- Two of these bars form the cradle that lifts a filter cartridge 610 mm across against its seat.
- Datum: the crank pin, 12 mm, with the cradle raised. The cartridge's underside is 20 mm above it, its centre 315 mm behind.
- The rear rests on a fixed 20 mm rod, 575 mm behind the pin and 30 mm below.
- Lowering swings the pin on a 32 mm radius, 39 mm forward and 24 mm down. The rear must sink about 18 mm, and both ends must rise together while the gasket is squeezed.
- The handle's fixed pivot has an end 18.5 mm across in the bar's plane. Seen from the crank pin, it swings from below to behind, 32 mm away.
- Between handle arm and clip, the pin leaves 6.5 mm.
- Two 12 mm cross ties meet the inner face 80 and 510 mm behind the pin.
- A back plate stands 631 mm behind the pin.
- Load: (1,400 N + 64 kg x 9.81) / 2 = 1,010 N.
- Oily; the cartridge slides on it. 480 a year.

The rear end has to copy the crank without a second crank. I round the bar's underside to 22 mm where it meets the rod. With the rod's own 10 mm radius that makes 32 mm, the crank's throw, so both ends climb alike. Behind the curve a 45 degree ramp lets the rear sink, and the tail ends in an upright toe.

The bar is 40 mm deep, which fills the height between rod and cartridge, and 5 mm thick, to fit on the pin.

A notch near the front clears the handle's fixed pivot. It leaves a neck 15 mm deep, the weakest place. The pin carries 1,010 x 260 / 575 = 460 N, so the neck sees 460 x 41 / 187.5 = 100 N/mm², well under the 235 at which S235 yields.

The profile is laser cut in one piece, and the pin's hole is drilled to 12.2 mm for a loose running fit. The bar is zinc plated after welding, because paint would wear off where the cartridge slides.

The model, in OpenSCAD:

```openscad
// Support bar. Its tail rounds the rod on the crank's own radius, so that the cradle rises level while the gasket is squeezed; the notch clears the handle's fixed pin.

$fn = 96;

PLATE = 5;
CORNER_R = 4;
SNIPE = 10;
BAR_H = 40;
CRANK_Y = 280;
CRANK = 32;
PAST_CENTRE = 14;
PIVOT_Y = CRANK_Y + CRANK * sin(PAST_CENTRE);
// the bars' upturned tails ride up this rod
LIFT_ROD_D = 20;
LIFT_ROD_Y = -295;
RAMP = 45;
BAR_TAIL = 30;
BAR_TOE = [17, 24];
ROD_HOLE = 12.2;
PIN_HEAD_D = 18;
eps = 0.01;

edge = BAR_H / 2;
bend = CRANK - LIFT_ROD_D / 2;
knee = LIFT_ROD_Y - PIVOT_Y - bend * tan(RAMP / 2);
tip = knee - BAR_TAIL;
notch = CRANK + PIN_HEAD_D / 2;
toe = tip + BAR_TOE[0];
top = edge + BAR_TOE[1];

// The notch's slanted side, and its fillet against the round head
lean = atan2(PLATE + edge, SNIPE);
fillet_y = PLATE - CORNER_R;
head_angle = asin(fillet_y / (edge + CORNER_R));

// Points along an arc, from one angle to another
function arc(centre, r, from, to) =
    let (steps = ceil(abs(to - from) * $fn / 360))
    [for (i = [0:steps])
        let (a = from + (to - from) * i / steps)
        centre + r * [cos(a), sin(a)]];

module outline() {
    polygon(concat(
        // upturned tail
        [[toe, edge]],
        arc([toe - CORNER_R, top - CORNER_R], CORNER_R, 0, 90),
        arc([tip + CORNER_R, top - CORNER_R], CORNER_R, 90, 180),
        [[tip, BAR_TAIL * tan(RAMP) - edge]],
        arc([knee + bend * tan(RAMP / 2), bend - edge], bend, 270 - RAMP, 270),
        // notch
        [[-notch - SNIPE, -edge]],
        arc([-notch + CORNER_R * tan(lean / 2), fillet_y], CORNER_R, 90 + lean, 90),
        arc([-(edge + CORNER_R) * cos(head_angle), fillet_y], CORNER_R, 90, -head_angle),
        // round head
        arc([0, 0], edge, 180 - head_angle, 450)
    ));
}

module bar() {
    difference() {
        linear_extrude(PLATE) outline();
        translate([0, 0, -eps]) cylinder(d = ROD_HOLE, h = PLATE + 2 * eps);
    }
}

bar();
```
